Design the rod-end head of a 40 mm air cylinder that is hosed down. Measure from its outer face, inwards.

- Barrel: 39.5 mm opening; ledge at 2 mm; 41.5 mm neck to 7.5 mm, widening to 43.2 mm. The head enters from the rear through 42.2 mm.
- Liner: 40 mm inside, 42 mm outside, starting at 15 mm.
- 10 mm rod, with bush 10 x 14 x 10, U-cup 10 x 14 x 3 and wiper 10 x 14 x 2.5/3.5. O-rings have 1.5 mm cord.
- Two G1/8 nipples enter the outer face: 7 mm studs, 13 x 1 mm sealing rings. Hose nuts, 13 mm across flats, must clear the rod.
- One feeds the chamber behind, the other the gap round the liner, each through 12.6 mm² or more.
- A rubber ring, 15 to 25 mm across, strikes the inner face at 20 mm with 3.7 kN.
- Proof pressure 15 bar; 2,000 a year.

The nuts decide the layout. Their corners reach 7.5 mm, so ports 13 mm off the axis clear the rod by 0.5 mm. Outwards, the port thread leaves 1.7 mm of metal under the neck's O-ring groove.

I turn the head from 303 bar, which cuts freely and stands washing, with bush seat and seal grooves in one chucking for alignment. The ports are then milled and tapped 9.5 mm deep.

The chamber's airway is a 4.2 mm drilling, 13.9 mm², set 15.2 mm out. It opens outside the 25 mm circle that the rubber strikes and keeps 1.5 mm of metal under the liner's O-ring groove. The other port meets a 4.2 mm cross drilling into a gallery, 39 mm across and 5 mm wide, which spreads air round the gap.

A 42 mm flange seats the liner. The second O-ring, on the 39.95 mm spigot, parts the two air lines. The bush is pressed in from inside, against a shoulder at 10 mm.

The model, in CadQuery:

```python
"""Front head. Sits flush behind the barrel's ledge, parts the two air lines and carries wiper, rod seal and bush"""

import math
import cadquery as cq

EDGE = 0.3  # small chamfers inside
BORE, LINER_D = 40, 42
LEDGE_L = 2
SEAT_CHAMFER = 0.15  # where head and ledge meet
NECK_D = 41.5
SLIP = 0.05  # play of the head in barrel and liner, on the diameter
SPIGOT_D = BORE - SLIP
GLAND_DEPTH = 1.2
GLAND_W = 2
DRILL_POINT = 118
HEAD_L = 20
NOSE_D = 39.3
HEAD_RING_AT, LINER_RING_AT = 5, 17.5
GALLERY_D, GALLERY_AT, GALLERY_W = 39, 8.5, 5  # spreads the air round the gap
LINER_AT = 15
ROD_HOLE = 10.3
WIPER_MOUTH = 12
GLAND_D = 14  # grooves of wiper and rod seal
WIPER_AT, WIPER_W = 1, 2.5
ROD_SEAL_AT = 5
CUP_GROOVE_W = 3.5
BUSH_D = 14
BUSH_L = 10
BUSH_AT = HEAD_L - BUSH_L
PORT_OFFSET = 13  # hose nuts up to 13 across flats turn beside the rod
G18 = 9.728
G18_DRILL = 8.8
G18_MOUTH, G18_DEPTH, G18_DRILL_DEPTH = 10.2, 9.5, 11.2
AIRWAY, AIRWAY_OFFSET = 4.2, 15.2  # opens outside the ring that the bumper lands on
PORTS = (-PORT_OFFSET, 0), (PORT_OFFSET, 0)
AIRWAYS = [((-AIRWAY_OFFSET, 0, HEAD_L), (0, 0, -1), HEAD_L - G18_DRILL_DEPTH, AIRWAY + 2 * EDGE),
           ((LINER_D / 2, 0, G18_DRILL_DEPTH), (-1, 0, 0), LINER_D / 2 - PORT_OFFSET, AIRWAY)]


def turned(outline):
    """Revolves an outline of (diameter, z) corners about the z axis."""
    return (cq.Workplane("XZ")
            .polyline([(d / 2, z) for d, z in outline]).close()
            .revolve(360, (0, 0, 0), (0, 1, 0)))


def band(d0, d1, z, width):
    """Outline of a plain ring or groove."""
    return [(d0, z), (d1, z), (d1, z + width), (d0, z + width)]


def gland(sealed_d, middle, way=-1):
    """Outline of the O-ring groove that seals on a bore, or with way = 1 on a rod."""
    return band(sealed_d + way * 2 * GLAND_DEPTH, sealed_d, middle - GLAND_W / 2, GLAND_W)


def drill_point(d):
    return d / 2 / math.tan(math.radians(DRILL_POINT / 2))


def blind_hole(mouth, steps):
    """Outline of a hole, from its (diameter, depth) steps, countersunk if the mouth is wider; the last ends in the drill's point."""
    top = (mouth - steps[0][0]) / 2
    outline = [(0, 0)]
    if top > 0:
        outline.append((mouth, 0))
    for d, depth in steps:
        outline += [(d, top), (d, depth)]
        top = depth
    return outline + [(0, top + drill_point(steps[-1][0]))]


pilot, flange_at = NECK_D - SLIP, GALLERY_AT + GALLERY_W
head = turned([
    (WIPER_MOUTH, 0), (NOSE_D - 2 * SEAT_CHAMFER, 0), (NOSE_D, SEAT_CHAMFER), (NOSE_D, LEDGE_L), (pilot - 2 * SEAT_CHAMFER, LEDGE_L), (pilot, LEDGE_L + SEAT_CHAMFER),
    (pilot, GALLERY_AT), (GALLERY_D, GALLERY_AT), (GALLERY_D, flange_at), (LINER_D, flange_at), (LINER_D, LINER_AT),
    (SPIGOT_D, LINER_AT), (SPIGOT_D, HEAD_L - EDGE), (SPIGOT_D - 2 * EDGE, HEAD_L),
    (BUSH_D + 2 * EDGE, HEAD_L), (BUSH_D, HEAD_L - EDGE), (BUSH_D, BUSH_AT), (ROD_HOLE, BUSH_AT), (ROD_HOLE, WIPER_AT), (WIPER_MOUTH, WIPER_AT)])
for groove in (gland(NECK_D, HEAD_RING_AT), gland(BORE, LINER_RING_AT), band(0, GLAND_D, WIPER_AT, WIPER_W), band(0, GLAND_D, ROD_SEAL_AT, CUP_GROOVE_W)):
    head = head.cut(turned(groove))
for x, y in PORTS:
    port = turned(blind_hole(G18_MOUTH, [(G18, G18_DEPTH), (G18_DRILL, G18_DRILL_DEPTH)]))
    head = head.cut(port.translate((x, y, 0)))
for place, way, depth, mouth in AIRWAYS:
    airway = turned(blind_hole(mouth, [(AIRWAY, depth)])).val()
    head = head.cut(cq.Workplane(obj=airway.moved(cq.Plane(origin=place, normal=way).location)))

result = head
```
